Please design the upright pin about which a wheel's arm swings. It hangs between two suspension links.

Heights are from the lower link's pivot axis.
- Link pivots at 0 and 121 mm, both along the robot. Each has a bronze bush, 14 mm outside, pressed through the pin.
- The links swing ±14.5°. Their webs lie 12 mm beyond each pivot axis, below the lower and above the upper.
- The arm has two 25 x 52 x 15 bearings whose outermost faces are at 18 and 97 mm. A spacer between them and an M25 x 1.5 locknut, 7 mm thick, below clamp the inner rings.
- Plastic saddles beside the bushes are moulded to suit your pin.

A bump puts up to 670 N sideways on each pivot. A kerb adds 850 N fore and aft at the lower one. Road salt reaches it. Yearly need: 4,000.

The bearings fix the middle: a 25 mm journal with a collar, 32 mm across and 5 mm high, above the upper bearing, and 9 mm of M25 x 1.5 thread below the lower one. The lower end is turned down to 22 mm so that the bearings and the nut slide over it. The upper neck is 22 mm too, so one saddle suits both ends.

Everything is round about one axis, so the pin is turned, then cross-drilled and reamed 14 mm for the bushes. Pre-hardened 42CrMo4 needs no heat treatment afterwards that could warp it. Zinc flake protects it from salt.

The lower pivot sees √(670² + 850²) = 1,080 N. At the thread's inner end, 18 mm away, that is 19.5 N m, or 16 MPa on the 23 mm root, which is little for this steel.

The ends stop 10.5 mm beyond the pivot axes and are coned, so they clear the links' webs at full swing.

The model, in CadQuery:

```python
"""Kingpin, upright as in the robot. Z is measured from the ground: the brief's datum, the lower link's pivot axis, lies at z = 150."""

import cadquery as cq

LOWER_Z = 150
UPPER_Z = 271
BUSH_D = 14
ARM_Z = (168, 247)

KINGPIN_THREAD = (ARM_Z[0] - 9, ARM_Z[0])  # M25 x 1.5
KINGPIN = [(0, LOWER_Z - 10.5 + 2.9), (0.1 / 2, LOWER_Z - 10.5 + 2.9), (3.46 / 2, LOWER_Z - 10.5),  # centre hole
           (6, LOWER_Z - 10.5), (11, LOWER_Z - 7.5), (11, KINGPIN_THREAD[0] - 1.5), (12.5, KINGPIN_THREAD[0]), (12.5, ARM_Z[1]), (16, ARM_Z[1]),
           (16, ARM_Z[1] + 4), (15, ARM_Z[1] + 5), (11, ARM_Z[1] + 5), (11, UPPER_Z + 7.5), (6, UPPER_Z + 10.5), (0, UPPER_Z + 10.5)]


def make_kingpin():
    pin = cq.Workplane("XZ").polyline(KINGPIN).close().revolve(360, (0, 0), (0, 1))
    holes = (
        cq.Workplane("XZ")
        .pushPoints([(0, z) for z in (LOWER_Z, UPPER_Z)])
        .circle(BUSH_D / 2)
        .extrude(12, both=True)
    )
    return pin.cut(holes)


result = make_kingpin()
```
